- Bottom of a small drain box through which rinse water runs past a probe. All joints are hot-gas welded to polypropylene, and must be watertight.
- Origin: middle of the box's width, on the rear plate that it is built on; x along the floor, y away from the plate.
- Box: 188 wide outside. Plate and outer face are 71 apart, each with a groove 2 deep and 6.4 wide for the floor's long edges. The grooves' outer corners have a radius of 2.2.
- Walls standing on the floor: 12 thick from x -94, and 6 thick up to x 94. A weir, 6 thick, stands from x 7 to 13. All three reach 2 mm below the floor's upper face.
- Load: with a blocked outlet, water up to the vent's mouth, 236 deep, 2.3 kPa.
- Quantity: 120 a year, two per machine.

The floor has to position three upright pieces and two long edges before anything is welded. I rout it from 6 mm polypropylene, which welds to its neighbours and fits their 6.4 mm grooves with 0.2 mm to spare on each side.

It is 188 x 75 mm: the 71 mm between plate and face, plus 2 mm in each groove.

Housings 2 mm deep are cut across the upper face: an open step 12 mm wide at one end, one of 6 mm at the other, and a 6.4 mm groove for the weir. The pieces stand in them without a jig, and water would have to turn a corner to pass a joint.

Under the housings 4 mm remain. Taken across the 71 mm span, 2.3 kPa bends that thickness with about 0.5 MPa, so a thicker sheet would gain nothing.

The two lower outside edges are rounded to 2 mm, because square ones would foul the rounded corners of the grooves.

CAD program (build123d, mm):

```python
"""Box floor, drawn upside down: half a turn about y brings it into place, so x runs against the brief's x here."""

from build123d import *

BOX_X = 33
BOX = (188, 77, 186)
BOX_T = 6
BOX_EDGE_R = 2
PROBE_WALL = 12
WEIR_X = 40
BOX_STEP, BOX_PLAY = 2, 0.2  # grooves and rebates locate the walls for welding
WALL_SPANS, WEIR_SPAN = [(-BOX[0] / 2, PROBE_WALL - BOX[0] / 2), (BOX[0] / 2 - BOX_T, BOX[0] / 2)], (WEIR_X - BOX_X - BOX_PLAY, WEIR_X - BOX_X + BOX_T + BOX_PLAY)


def block(x, y, z, mode=Mode.ADD):
    """A box between limits."""
    with Locations(tuple(sum(span) / 2 for span in (x, y, z))):
        Box(*(abs(b - a) for a, b in (x, y, z)), mode=mode)


def make_box_wall(length, t=BOX_T):
    """A strip that is let into the service plate, whose face is y = 0, and into the box's face."""
    with BuildPart() as part:
        block((-length / 2, length / 2), (-BOX_STEP, BOX[1] - BOX_T + BOX_STEP), (0, t))
    return part.part


def box_lid(housings):
    """Floor or top, with its outside up and the housings for the walls below."""
    add(make_box_wall(BOX[0]))
    fillet(edges().filter_by(Axis.Y).group_by(Axis.Z)[-1], BOX_EDGE_R)
    for span in housings:
        block(span, (-BOX_STEP, BOX[1]), (0, BOX_STEP), Mode.SUBTRACT)


with BuildPart() as part:
    box_lid([(-b, -a) for a, b in (*WALL_SPANS, WEIR_SPAN)])

result = part.part
```
